Two lamp units are towed through a sewer in line. At each end of the bar between them, a joint must let the train bend both up and down and sideways. We are looking for the middle piece of that joint.

It sits between two equal forks, turned 90° to each other:
- fork diameter 36, slot 16.2 wide, 10 mm pin;
- slot floor 16 mm behind the pin, fork end 14 mm in front of it, with a 2 mm chamfer.

It has to:
- swing 30° each way in both directions and stop there without a point contact;
- pull 2 kN;
- pass 170 N m of roll if one unit topples;
- run wet and without regular greasing on stainless pins and forks.

The pins' distance is free, but short is better. Quantity: 40 a year.

Stainless pins and forks would gall against a stainless middle piece, so this one is phosphor bronze and serves as its own bearing. It is milled from a block, one tongue from each end, and the 10 mm eyes are reamed in a jig.

The tongues are 16 mm thick and 28 wide. Tow load puts only 2,000 / (10 × 16) = 12.5 MPa on an eye. Roll decides the section: 170 N m twists a 28 × 16 tongue with about 100 MPa of shear.

Each tongue's tip has two flats at 30°. At full swing one of them lies flat on the fork's floor, so the stop is a face and not a corner. The pins are 50 mm apart with a 10 mm waist between the tongues. At full swing the fork's end then clears the waist by about 1 mm, so there is little to gain by going shorter.

CAD program (CadQuery, mm):

```python
"""Knuckle."""

import math
import cadquery as cq

FORK_FLOOR = 16
TONGUE = 16
TONGUE_TOP = 13
KNUCKLE_WIDE = 28
KNUCKLE_PINS = 50
KNUCKLE_WAIST = 10
SWING = 30
LINK_PIN = 10
TONGUE_TIP = (FORK_FLOOR - KNUCKLE_WIDE / 2 * math.sin(math.radians(SWING))) / math.cos(math.radians(SWING))

half, side = KNUCKLE_PINS / 2, KNUCKLE_WIDE / 2
land = side - (TONGUE_TOP - TONGUE_TIP) / math.tan(math.radians(SWING))  # the lands meet the fork's floor at full swing

up = cq.Plane.named("YZ")
down = cq.Plane(origin=(0, 0, 0), xDir=(1, 0, 0), normal=(0, 1, 0))

result = cq.Workplane("XY").box(KNUCKLE_WIDE, KNUCKLE_WIDE, KNUCKLE_WAIST)
for plane in (up, down):
    tongue = (
        cq.Workplane(plane)
        .polyline([
            (-side, 0),
            (side, 0),
            (side, half + TONGUE_TIP),
            (land, half + TONGUE_TOP),
            (-land, half + TONGUE_TOP),
            (-side, half + TONGUE_TIP),
        ])
        .close()
        .moveTo(0, half)
        .circle(LINK_PIN / 2)
        .extrude(TONGUE / 2, both=True)
    )
    result = result.union(tongue)
```
